Three small modules without screw holes have to be fixed to the flat deck of a racing quadcopter, all by the same piece if possible: a receiver board of 38 × 22 mm, a video transmitter resting on a 26 × 18 mm shield can, and an alarm board of 26 × 16 mm that hangs underneath. The transmitter weighs 7.5 g and may see 250 times its weight in a fall. Its antenna jack runs parallel to the deck with its axis 2.7 mm above the can's lower face, and a hexagon nut 8 mm across flats must turn on it. Yearly need: 6,000, for dry use.

The antenna nut sets the thickness. Its corners reach 4.6 mm from the jack's axis, so a 3 mm pad leaves 3 + 2.7 − 4.6 = 1.1 mm above the deck. A 2 mm pad would leave only 0.1 mm, which the foam's own give would use up.

Double-sided foam tape fixes a board that has no holes and gives a little under shock. In the worst fall the transmitter pulls with 0.0075 × 250 × 9.81 = 18 N. Over 24 × 16 mm that is 0.05 MPa, a light load for the adhesive.

The outline suits the smallest module, the alarm, and stays within the other two, so one cutting die serves all three places. Corners are rounded to 1.5 mm, which leaves no sharp tip to start peeling.

The part in build123d (millimetres):

```python
"""Module pad."""

from build123d import *

PAD_R = 1.5
MODULE_PAD = (24, 16, 3)  # thick enough for the antenna's nut to turn clear of the plate


def make_pad(length, width, thickness):
    """Die-cut adhesive foam, rubber or tape."""
    with BuildPart() as pad:
        with BuildSketch():
            RectangleRounded(length, width, PAD_R)
        extrude(amount=thickness)
    return pad.part


result = make_pad(*MODULE_PAD)
```
